- Carries the rear axle and the brake's pivot behind a scooter deck.
- Datum: the rear axle, an 8 mm bolt, 60 mm above the ground.
- Deck: ends 75 mm ahead of the axle. Under its skin is a channel 33.4 mm wide, whose roof is 11.8 mm above the axle.
- Tube spacers, 12 mm in diameter, clamp on the part from both sides at the axle. A third, 27.7 mm long, slides into the part from behind and takes the clamping force between its side walls.
- Brake bolt, 8 mm: 58 mm ahead of the axle and 2 mm above it. The brake's lugs stand 33.6 mm apart.
- A torsion spring sits round that bolt: coil 12.8 mm across and 14.3 mm long, put in from above. One leg presses on a floor 12.7 mm below the bolt; the other rises to the brake.
- Load: 735 N upward at the axle, at worst all from one wheel 47 mm off centre.
- Nothing lower than 20 mm below the axle.
- Wet and gritty; 100,000 a year.

A wheel load 47 mm off centre twists this part with 35 N·m, which calls for a closed section. I take a 33 × 25 mm box tube in 6061-T6 with 2.5 mm walls. It slides into the deck's channel with 0.4 mm to spare, overlaps the deck by 60 mm and is welded there. Where the box is whole, the twist causes only about 10 MPa of shear.

The spring needs an opening, so the top wall has a window 26 × 17 mm with 3.5 mm corners. At its front end the bending is 735 N × 66 mm = 49 N·m. Over the remaining 1,140 mm³ that is 43 MPa. The window also weakens the box against twist, so its corners are the place to watch in a strength test.

The tube is sawn to 147 mm, and both bolt holes are drilled through the two walls in a jig at 8.2 mm.

The model, in FreeCAD:

```python
"""Rear support. A closed box, which bears the twist when the scooter leans on one wheel."""

import FreeCAD as App
import Part
from FreeCAD import Vector

BOLT_HOLE = 8.2
DECK_TOP = 14
DECK_T = 2.2
SUPPORT_W, SUPPORT_H, SUPPORT_T, SUPPORT_FRONT, SUPPORT_END = 33, 25, 2.5, -135, 12
SUPPORT_WINDOW, SUPPORT_WINDOW_W = (-66, -40), 17
SUPPORT_TOP = DECK_TOP - DECK_T
WINDOW_R = 3.5
BRAKE_PIVOT = (-58, 2)

X, Y, Z = Vector(1, 0, 0), Vector(0, 1, 0), Vector(0, 0, 1)


def rounded_box(length, width, height, corner, axis, radius):
    """A box with its four edges along the axis rounded."""
    box = Part.makeBox(length, width, height, corner)
    edges = [e for e in box.Edges if abs(e.tangentAt(e.FirstParameter).dot(axis)) > 0.99]
    return box.makeFillet(radius, edges)


inside = rounded_box(
    SUPPORT_END - SUPPORT_FRONT,
    SUPPORT_W - 2 * SUPPORT_T,
    SUPPORT_H - 2 * SUPPORT_T,
    Vector(SUPPORT_FRONT, SUPPORT_T - SUPPORT_W / 2, SUPPORT_TOP - SUPPORT_H + SUPPORT_T),
    X,
    0.5,
)
support = rounded_box(
    SUPPORT_END - SUPPORT_FRONT,
    SUPPORT_W,
    SUPPORT_H,
    Vector(SUPPORT_FRONT, -SUPPORT_W / 2, SUPPORT_TOP - SUPPORT_H),
    X,
    SUPPORT_T + 0.5,
).cut(inside)

bolts = [
    Part.makeCylinder(BOLT_HOLE / 2, 2 * SUPPORT_W, Vector(x, -SUPPORT_W, z), Y)
    for x, z in [(0, 0), BRAKE_PIVOT]
]

window = rounded_box(  # for the brake spring
    SUPPORT_WINDOW[1] - SUPPORT_WINDOW[0],
    SUPPORT_WINDOW_W,
    SUPPORT_T,
    Vector(SUPPORT_WINDOW[0], -SUPPORT_WINDOW_W / 2, SUPPORT_TOP - SUPPORT_T),
    Z,
    WINDOW_R,
)

result = support.cut(bolts).cut(window).removeSplitter()
Part.show(result)
```
